A robot's climbing flipper is an aluminium plate 12 mm thick, turned by a steel shaft. The part wanted here passes the torque from shaft to plate: 140 Nm in the worst case, in both directions and with knocks.

Heights count outward from the outer face of a ball bearing's inner ring, which the part must press on. That ring is 27 mm across.

- Shaft: a ground square of 13.94 mm, up to z = 17.5.
- Plate: from z = 6 to 18, with a square hole of 32 mm and 3 mm corner radii.
- Washer: 44 mm, drawn against the plate's outer face by a screw in the shaft.
- A wheel turns round the part's inner end. Its bore is 42 mm and reaches to z = 4; a circlip in it reaches to z = 1.8.

Eight a year; expect mud.

If the shaft's square sat straight in the aluminium, its corners would press with 3 x 140,000 / (12 x 14²) = 179 MPa, too near yield for a joint that is knocked both ways. A steel hub spreads the torque over a larger square. On the 32 mm flats the plate sees about 55 MPa.

The hub is turned from 42CrMo4; the four flats are milled and the 14 mm square is broached. The flats measure 32.05 mm, a press fit in the plate. The round stock of 41 mm trims their corners, so they clear the hole's radii.

A nose of 26 mm touches only the bearing's inner ring. It is 2.5 mm long, which carries the 41 mm flange past the circlip and leaves 0.5 mm to the turning bore. The hub ends 0.3 mm below the plate's face, so the washer pulls the plate against the flange.

CAD program (OpenSCAD, mm):

```openscad
// Flipper hub. Pressed into the flipper plate by its four flats; it sits on the shaft's square and bears on the ball bearing's inner ring.
// Here z counts outward from the middle of the robot: the bearing's face, the brief's z = 0, lies at z = 234.

$fn = 96;

SQUARE = 14;
SPACER_L = 6;
FLIPPER_PLATE_X = 240;
FLIPPER_PLATE_T = 12;
FLIPPER_HUB_D = 41;
FLIPPER_HUB_FLATS = 32;

nose = FLIPPER_PLATE_X - SPACER_L;
end = FLIPPER_PLATE_X + FLIPPER_PLATE_T - 0.3;
chamfer = 1;
eps = 0.01;

// Cutters that leave a square from z0 up to the end face at z1 of a shaft along z.
module drive_square(z0, z1, flats) {
    for (a = [0 : 90 : 270])
        rotate([0, 0, a])
            translate([flats / 2, -15, z0])
                cube([10, 30, z1 - z0 + eps]);
}

difference() {
    rotate_extrude()
        polygon([
            [0, nose],
            [26 / 2, nose],
            [26 / 2, nose + 2.5],
            [FLIPPER_HUB_D / 2, nose + 2.5],
            [FLIPPER_HUB_D / 2, end - chamfer],
            [FLIPPER_HUB_D / 2 - chamfer, end],
            [0, end]
        ]);

    drive_square(FLIPPER_PLATE_X, end, FLIPPER_HUB_FLATS + 0.05);

    translate([-SQUARE / 2, -SQUARE / 2, nose - eps])
        cube([SQUARE, SQUARE, end - nose + 2 * eps]);
}
```
